The moving bridge of a large router is a hollow box beam. Its saddle hangs in front and tries to twist the box out of square. These parts stand across the inside and keep its corners true.

- The space inside is 468 mm wide and 846 mm high. The part meets all four walls. The back wall goes on last and shuts the box, so the part is welded to the other three only.
- Cables run lengthwise through the beam. They need a passage 100 mm high and 60 mm wide, with its middle 85 mm above the part's centre.
- Take the whole twist, 15 kN m, on one part. It acts as a racking load.
- The bridge accelerates all day, so spare mass costs drive force.
- Nine go into each beam, 108 a year.

Racking is best met by diagonals, so I leave four struts and cut the rest away by laser. The part is S235 plate, 468 x 846 x 10 mm. A diamond in the middle, 340 x 660 mm before its corners are rounded, lets the cables through. A triangle opens each corner, inside a 45 mm rim for the welds.

The struts are about 80 mm wide. The twist gives 15 / (2 x 0.846) = 8.9 kN across the top. Two struts at 63° share it, 9.9 kN each, or 12 MPa. As a pinned bar 480 mm long, a strut would buckle at about 60 kN. The back edge has no weld, so the rim there takes the upright force of two struts, 2 x 9.9 x sin 63° = 17.6 kN, half to each corner: 8.8 kN on 45 x 10 mm, or 20 MPa.

The windows take 12.7 kg out of 31 kg. All their corners have 20 mm radii, so cracks have no sharp place to start.

The part in FreeCAD (millimetres):

```python
"""Crossbeam rib."""

import FreeCAD as App
import Part
from FreeCAD import Vector

WALL = 10
PLATE = 12
HEAVY = 20
CROSS_W = 500
CROSS_H = 870
RIB_DIAMOND, RIB_RIM, RIB_STRUT = (170, 330), 45, 70


def window(outline, depth, radius):
    points = [Vector(x, y, 0) for x, y in outline]
    face = Part.Face(Part.makePolygon(points + points[:1]))
    prism = face.extrude(Vector(0, 0, depth))
    upright = [e for e in prism.Edges if e.BoundBox.ZLength > depth / 2]
    return prism.makeFillet(radius, upright)


CROSS_INSIDE = (HEAVY - CROSS_W / 2, CROSS_W / 2 - PLATE)

w, h = (CROSS_INSIDE[1] - CROSS_INSIDE[0]) / 2, CROSS_H / 2 - PLATE
rib = Part.makeBox(2 * w, 2 * h, WALL, Vector(-w, -h, 0))
a, b = RIB_DIAMOND
corner = [(w - RIB_RIM, h - RIB_RIM), (RIB_STRUT, h - RIB_RIM), (w - RIB_RIM, 2 * RIB_STRUT)]
outlines = [[(a, 0), (0, b), (-a, 0), (0, -b)]]
outlines += [[(i * x, j * y) for x, y in corner] for i in (-1, 1) for j in (-1, 1)]
for outline in outlines:
    rib = rib.cut(window(outline, WALL, HEAVY))

result = rib
Part.show(result)
```
